A 25 mm conduit with two air hoses and a signal cable ends at the side of a robot's wrist. It needs something to hold its last clamp.

Work in the plane of the wrist's upright mounting pad, with x forward and y up from the tool axis at pivot height. The pad has two M6 threads, at (−39, 6) and (−72, −3). The conduit clamp centres on (−109, 23), and its conduit slopes down toward the front at 28°. The clamp's foot is 14 mm wide and 49 mm long, square to the conduit, with two M4 screws 40 mm apart. Close by, a round ear of 45 mm radius about (−180, 0) stands out past the pad.

The load is the conduit's weight and its tug as the wrist tilts; allow 100 N. The hall is dusty. 150 a year.

Pad and clamp lie in parallel planes, so a flat plate does it with no bend. I laser-cut it from 4 mm S355 and powder-coat it.

The two M6 holes are 6.6 mm and cut with the outline. The clamp's M4 threads are tapped straight through the sheet, at (−99.6, 40.7) and (−118.4, 5.3), which sets the clamp square to the sloping conduit. No nuts are needed behind, where the wrist leaves little room for fingers.

The outline starts as a low strip over the pad and rises to 56 mm behind it, under the clamp's upper screw. Its rear edge is cut back so that it stays 10 mm clear of the ear. Corners are rounded by 2 mm, for the coating and for hands.

CAD program (FreeCAD, mm):

```python
"""Side bracket."""

import math
import FreeCAD as App
import Part
from FreeCAD import Vector


def polar(r, angle):
    return r * math.cos(math.radians(angle)), r * math.sin(math.radians(angle))


HOLDER_FEET = 20
SHEET = 4
SIDE_SCREWS = [(-39, 6), (-72, -3)]
SIDE_OUTLINE = [(-100, -13), (-31, -13), (-31, 17), (-70, 21), (-98, 56), (-122, 56), (-137, 35), (-129, 28), (-123, 0), (-110, 0)]
WRIST_HOLDER, HOLDER_SLOPE = (-109, 23), -28

HOLDER_SCREWS = [(WRIST_HOLDER[0] + u, WRIST_HOLDER[1] + v) for u, v in (polar(r, HOLDER_SLOPE + 90) for r in (-HOLDER_FEET, HOLDER_FEET))]


def side_bracket_blank():
    points = [Vector(x, y, 0) for x, y in SIDE_OUTLINE]
    outline = Part.makePolygon(points + points[:1])
    blank = Part.Face(outline).extrude(Vector(0, 0, SHEET))
    upright = [e for e in blank.Edges if e.BoundBox.ZLength > SHEET / 2]
    blank = blank.makeFillet(2, upright)
    return blank.cut([Part.makeCylinder(3.3, SHEET, Vector(x, y, 0)) for x, y in SIDE_SCREWS])


holder_holes = [Part.makeCylinder(4 / 2, SHEET, Vector(x, y, 0)) for x, y in HOLDER_SCREWS]

result = side_bracket_blank().cut(holder_holes)
Part.show(result)
```
